Shoppers should notice a slim charcoal robot from a distance, so its tower wears a pale figure on the front, made of a left and a right half; 100 halves are needed a year. Measured from the tower's centreline and the floor, each half lies on a flat ABS panel that reaches 73 mm out and begins at a height of 258 mm. Beside that panel, trim 8 mm thick ends flush with its face, from 73 to 81 mm out, at heights from 172 to 212 mm and above 933 mm; its raw edge should be covered up to a height of 1,100 mm. A lamp 90 mm across, centred at 1,400 mm, must stay clear. People brush past it.

One outline can serve both sides if the piece is flat and may be turned over. I laser-cut it from 3 mm white acrylic, which is coloured through and leaves the cutter with a clean edge.

It runs from 22 to 81 mm out, so it covers the side trim's edge and leaves a dark strip in the middle. It ends at 1,134 mm, well below the lamp. Five slanted windows, up to 26 mm wide, let the charcoal show through, and the bands beside them keep at least 14 mm.

The pointed foot hangs 86 mm below the panel. At its tip it is stuck to the trim's front edge, so it isn't left free to be snapped off. Foam tape holds the rest, and acrylic and ABS grow nearly alike. All corners have a 1 mm radius, since a sharp inner corner would start a crack in acrylic.

The part in CadQuery (millimetres):

```python
"""Front plate."""

import cadquery as cq

TOWER_W = 146
SKIN_Z = 258
SIDE = TOWER_W / 2
TRUSS_T, CHEEK_T, TIP_R = 3, 8, 1
EDGE, WAIST, SHOULDER_Z, FOOT_TIP_Z = SIDE + CHEEK_T, 22, 1134, 172
TRUSS_TOP = [(EDGE, SHOULDER_Z), (57, SHOULDER_Z), (WAIST, 947)]
TRUSS_FOOT = [(WAIST, SKIN_Z), (50, 192), (74, FOOT_TIP_Z), (EDGE, FOOT_TIP_Z)]
PANE_IN, PANE_OUT = 37, 63
TRUSS_WINDOWS = [[(43, 982), (PANE_OUT, 982), (PANE_OUT, 937), (PANE_IN, 946)],
                 *([(PANE_IN, a), (PANE_OUT, b), (PANE_OUT, c), (PANE_IN, d)] for a, b, c, d in ((918, 903, 862, 849), (825, 829, 745, 764), (727, 719, 685, 680), (657, 661, 546, 571)))]


def cut_out(outline, thickness, windows=(), radius=TIP_R):
    """A flat plate with its windows, all corners rounded."""
    profile = cq.Workplane("XY").polyline(outline).close()
    for window in windows:
        profile = profile.polyline(window).close()
    return profile.extrude(thickness).edges("|Z").fillet(radius)


result = cut_out(TRUSS_TOP + TRUSS_FOOT, TRUSS_T, TRUSS_WINDOWS)
```
